At the top of a lift-assist arm's mast, two upright steel plates carry the pivots of the lifting bars. They are 15 mm thick, 150 mm wide and 104 mm apart inside, and are held only at their feet, 290 mm below the upper pivot. A load swung out to one side twists this head with up to about 900 N m, and the plates must stay parallel so that the pivots keep their line.

Design the piece that ties them together near the top. Measured from the upper pivot's axis, the moving bar rises to 113 mm within the plates' width, and the plates keep their full width up to 144 mm, where their corners begin to round off at a radius of 22 mm. We build 60 heads a year.

Held only at the foot, the two plates are separate cantilevers and would lean over together under a sideways load. A plate welded across them near the top closes the head into a frame.

I place it with its underside 140 mm above the pivot. The bar then passes 27 mm below. The top face, at 152 mm, lies 8 mm above the point where the plates begin to narrow, but they are still 147 mm wide there. So the tie can keep their whole width, and its corners stand out only about 1.5 mm at the top. Each side gets 150 mm of weld below and 147 mm above.

It is a plain rectangle of 150 by 104 mm, laser-cut from 12 mm S235, which welds easily. The 104 mm sets the gap during welding. It needs no holes and no machining, since the pivots are bored in line afterwards.

The model, in build123d:

```python
"""Head tie. Its underside is at z = 0, which lies 140 mm above the upper pivot's axis; y runs from plate to plate."""

from functools import cache
from build123d import *

CHEEK_GAP = 104
HEAD_W = 150
TIE_T = 12
ON = (Align.CENTER, Align.CENTER, Align.MIN)
HERE = Location()


def on(frames, places):
    """Each of the places in each of the frames."""
    frames, places = ([p] if isinstance(p, Location) else p for p in (frames, places))
    return [frame * place for frame in frames for place in places]


def block(sizes, places=HERE, align=ON, mode=Mode.ADD):
    with Locations(*on(places, HERE)):
        Box(*sizes, align=align, mode=mode)


@cache
def make_head_tie():
    with BuildPart() as tie:
        block((HEAD_W, CHEEK_GAP, TIE_T))
    return tie.part


result = make_head_tie()
```
